Two cable conduits pass a robot's elbow and must be held clear of its side while the arm moves. The arm offers a machined upright pad, about 73 mm long and 37 mm high, with two M8 threads 36 mm apart on its horizontal centre line; the datum is the point midway between them.

Both conduits run vertically, 194 mm out from the pad. One lies 25 mm toward the wrist and its bought clip snaps into a 44 mm panel hole; the other lies 40 mm toward the elbow and needs a 36 mm hole. The clips sit about 28 mm below the datum. Allow 60 N in any direction at the conduits, repeated with every move, for their weight and whip. The air carries oil mist. Yearly need: 300.

The clips want a flat horizontal panel and the pad is upright, so a single right-angled bend joins the two. Laser-cut 4 mm S235 needs no tooling of its own, and powder coat protects it.

The foot is 72 mm wide and 50 mm high, and stands up from the panel, so the M8 heads are reached from outside above it. Leg and foot have the same width, so the bend runs right across and needs no relief cuts.

The leg widens to a 132 mm head round the holes. At least 12 mm of sheet is left at the edges and 25 mm between the holes.

The weakest section is the foot through its two 9 mm holes. A vertical 60 N gives 60 × 194 = 11.6 N m there. The modulus is 54 × 4²/6 = 144 mm³, so stress is 81 MPa, about a third of yield. In 3 mm sheet it would be 144 MPa, too much for a load that repeats with every move.

CAD program (build123d, mm):

```python
"""Conduit bracket. The brief's datum lies at (-320, 94, 160); -x points to the wrist, +y out from the pad and +z up."""

import math
from collections import namedtuple
from build123d import *

Bolts = namedtuple("Bolts", "plane spots size grip length kind", defaults=["ISO4762"])  # plane: the tapped face


def top(z, x=0, y=0):
    return Plane((x, y, z), (1, 0, 0), (0, 0, 1))


def far(y, x=0, z=0):
    return Plane((x, y, z), (1, 0, 0), (0, 1, 0))


def rear(x, y=0, z=0):
    return Plane((x, y, z), (0, 1, 0), (1, 0, 0))


CLEARANCE = {3: 3.4, 4: 4.5, 5: 5.5, 6: 6.6, 8: 9, 10: 11, 12: 13.5, 16: 17.5, 20: 22}
BRACKET_Z, BRACKET_SHEET, BRACKET_Y, BRACKET_HOLES = 130, 4, 288, ((-345, 44), (-280, 36))
BRACKET_LEG = [(-356, 102, 0), (-284, 102, 0), (-284, 250, 10), (-248, 262, 20), (-248, 322, 30), (-380, 322, 30), (-380, 258, 20), (-356, 246, 10)]
BRACKET_BOLTS = Bolts(far(94, -320, 160), [(-18, 0), (18, 0)], 8, BRACKET_SHEET, 16)


def corners(points):
    """Start, middle, end and signed radius of each corner of a rounded polygon."""
    out = []
    for before, here, after in zip(points[-1:] + points[:-1], points, points[1:] + points[:1]):
        p, r = Vector(here[:2]), here[2] if len(here) > 2 else 0
        a, b = (Vector(before[:2]) - p).normalized(), (Vector(after[:2]) - p).normalized()
        if not r:
            out.append((p, p, p, 0))
            continue
        half = math.acos(a.dot(b)) / 2
        middle = p + (a + b).normalized() * (r / math.sin(half) - r)
        out.append((p + a * (r / math.tan(half)), middle, p + b * (r / math.tan(half)), math.copysign(r, b.cross(a).Z)))
    return out


def outline(points, plane=Plane.XY):
    """The sketch of a rounded polygon: points are (u, v) or (u, v, radius)."""
    turns, edges = corners(points), []
    for (start, middle, end, r), following in zip(turns, turns[1:] + turns[:1]):
        if r:
            edges.append(Edge.make_three_point_arc(start, middle, end))
        if (following[0] - end).length > 1e-6:
            edges.append(Edge.make_line(end, following[0]))
    face = Face(Wire(edges))
    return (face if face.normal_at().Z > 0 else -face).moved(plane.location)


def disc(d, plane=Plane.XY, at=(0, 0)):
    return Face(Wire.make_circle(d / 2)).moved(plane.location * Pos(*at))


def pierce(plane, spots, d, depth):
    extrude([disc(d, plane, at) for at in spots], -depth, mode=Mode.SUBTRACT)


def angle_section(plane, u, v, t):
    """A right-angled bend of inner radius t: its outer corner lies at the origin, its legs reach u and v."""
    su, sv = math.copysign(t, u), math.copysign(t, v)
    return outline([(0, 0, 2 * t), (u, 0), (u, sv), (su, sv, t), (su, v), (0, v)], plane)


BRACKET_FOOT = 50

(x0, y0, _), (x1, _, _) = BRACKET_LEG[:2]
with BuildPart() as part:
    extrude(outline(BRACKET_LEG, top(BRACKET_Z)), BRACKET_SHEET)
    extrude(angle_section(rear(x0, y0 - 2 * BRACKET_SHEET, BRACKET_Z), 3 * BRACKET_SHEET, BRACKET_FOOT, BRACKET_SHEET), x1 - x0)
    for x, d in BRACKET_HOLES:
        pierce(top(BRACKET_Z + BRACKET_SHEET), [(x, BRACKET_Y)], d, BRACKET_SHEET)
    pierce(BRACKET_BOLTS.plane.offset(BRACKET_SHEET), BRACKET_BOLTS.spots, CLEARANCE[8], BRACKET_SHEET)

result = part.part
```
